- Job: hold a servo motor's lamination stack, carry away its heat and join the two end housings, whose faces are 171 mm apart.
- Datum is the front face, on the motor's axis.
- Stack: steel, 86.1 +0.095/0 across, from 19 to 145 mm; a 3 mm wide key stands 1.8 mm out of it on the +X side.
- Front: spigot 83 h6 less 0.04 play, 4 mm long. Four M5 screws run through to it at (±26, ±45), with 8.8 mm washers on the rear face.
- Rear: spigot 86 h6 less 0.04 play, 4 mm long. Four M4 screws at (±15, ±44) reach 6.5 mm in.
- The four M8 mounting screws in front, on a 115 mm circle at 45°, must stay reachable from behind.
- Room: 110 mm square.
- 16.5 N·m peak reaction; stack and housing reach 100 °C.
- Quantity: 2,000 a year.

Heat and a constant section over 171 mm point to extruded 6063. A casting would need 3 mm of draft a side at 1°. The profile also brings the four 5.5 mm screw holes, so nobody drills them 171 mm deep.

The barrel is 99.8 mm across, a 6.9 mm wall over the 86 mm bore. That is too thin for the screws, so two flat ridges 62 mm wide carry them. The sides stay round and leave the M8 screws free.

The bore is K7, which gives at least 0.09 mm of interference. At 100 °C the aluminium outgrows the steel by 11 × 10⁻⁶ × 86 × 80 = 0.076 mm, so 0.014 mm remains. The front 19 mm is bored only to 83 mm, and the 1.5 mm step stops the stack. A keyway 2 mm deep is broached right through. The M4 threads are 9 mm deep.

The model, in FreeCAD:

```python
"""Stator housing."""

import math
import FreeCAD as App
import Part
from FreeCAD import Vector

FRAME = 100  # flange's side, and height over the ridges
EDGE = 0.5  # usual lead-in chamfer
FRONT_SPIGOT_D = 83
HOUSING_AT = 31
REAR_AT = 202
HOUSING_L = REAR_AT - HOUSING_AT
BARREL_D, RIDGE_W, RIDGE_R, RIDGE_ROOT_R = 99.8, 62, 2.5, 1
STATOR_BORE = 86
STATOR_KEY = dict(b=3, h=3, length=36, shaft=1.2, hub=2)  # DIN 6885, in a notch of the stack; it clocks the stator and backs the shrink fit
TIE_X = 26
TIE_Y = 45
TIE_HOLE = 5.5
REAR_SCREW_X = 15
REAR_SCREW_Y = 44
REAR_THREAD_L = 9
REAR_DRILL_L = 12
STACK_AT = 50


def corners(x, y):
    return [(x, y), (-x, y), (-x, -y), (x, -y)]


def rise(depth, angle):
    return depth * math.tan(math.radians(angle))


def tapped_hole(d, pitch, thread, drilled):
    """A blind tapped hole, going down from z = 0."""
    core = d - pitch
    tip = rise(core / 2, 20)
    hole = Part.makeCylinder(d / 2, thread, Vector(0, 0, -thread))
    drill = Part.makeCylinder(core / 2, drilled, Vector(0, 0, -drilled))
    point = Part.makeCone(0, core / 2, tip, Vector(0, 0, -drilled - tip))
    return hole.multiFuse([drill, point]).removeSplitter()


def keyway(key, bore, length):
    """A hub's keyway, toward +X."""
    return Part.makeBox(bore / 2 + key["hub"], key["b"], length, Vector(0, -key["b"] / 2, 0))


def barrel(d, ridge, length, root):
    """A round barrel with a flat ridge on top and underneath."""
    # The cylinder's seam is turned into the ridge
    body = Part.makeCylinder(d / 2, length).rotated(Vector(0, 0, 0), Vector(0, 0, 1), 90)
    ridges = Part.makeBox(ridge, FRAME, length, Vector(-ridge / 2, -FRAME / 2, 0))
    upright = [e for e in ridges.Edges if abs(e.CenterOfMass.z - length / 2) < 0.01]
    ridges = ridges.makeFillet(RIDGE_R, upright)
    body = body.fuse(ridges).removeSplitter()
    roots = [e for e in body.Edges
             if abs(e.CenterOfMass.z - length / 2) < 0.01
             and abs(abs(e.CenterOfMass.x) - ridge / 2) < 0.01
             and abs(e.CenterOfMass.y) < FRAME / 2 - 2 * RIDGE_R]
    return body.makeFillet(root, roots)


housing = barrel(BARREL_D, RIDGE_W, HOUSING_L, RIDGE_ROOT_R)
for x, y in corners(TIE_X, TIE_Y):
    housing = housing.cut(Part.makeCylinder(TIE_HOLE / 2, HOUSING_L, Vector(x, y, 0)))

# Front spigot's bore and the stator's bore, with the lead-in chamfers at their mouths
step = STACK_AT - HOUSING_AT
housing = housing.cut(Part.makeCylinder(FRONT_SPIGOT_D / 2, HOUSING_L))
housing = housing.cut(Part.makeCylinder(STATOR_BORE / 2, HOUSING_L - step, Vector(0, 0, step)))
housing = housing.cut(Part.makeCone(FRONT_SPIGOT_D / 2 + EDGE, FRONT_SPIGOT_D / 2, EDGE))
housing = housing.cut(Part.makeCone(STATOR_BORE / 2, STATOR_BORE / 2 + EDGE, EDGE, Vector(0, 0, HOUSING_L - EDGE)))

housing = housing.cut(keyway(STATOR_KEY, STATOR_BORE, HOUSING_L))

screw_hole = tapped_hole(4, 0.7, REAR_THREAD_L, REAR_DRILL_L)
for x, y in corners(REAR_SCREW_X, REAR_SCREW_Y):
    housing = housing.cut(screw_hole.translated(Vector(x, y, HOUSING_L)))

result = housing.removeSplitter()
Part.show(result)
```
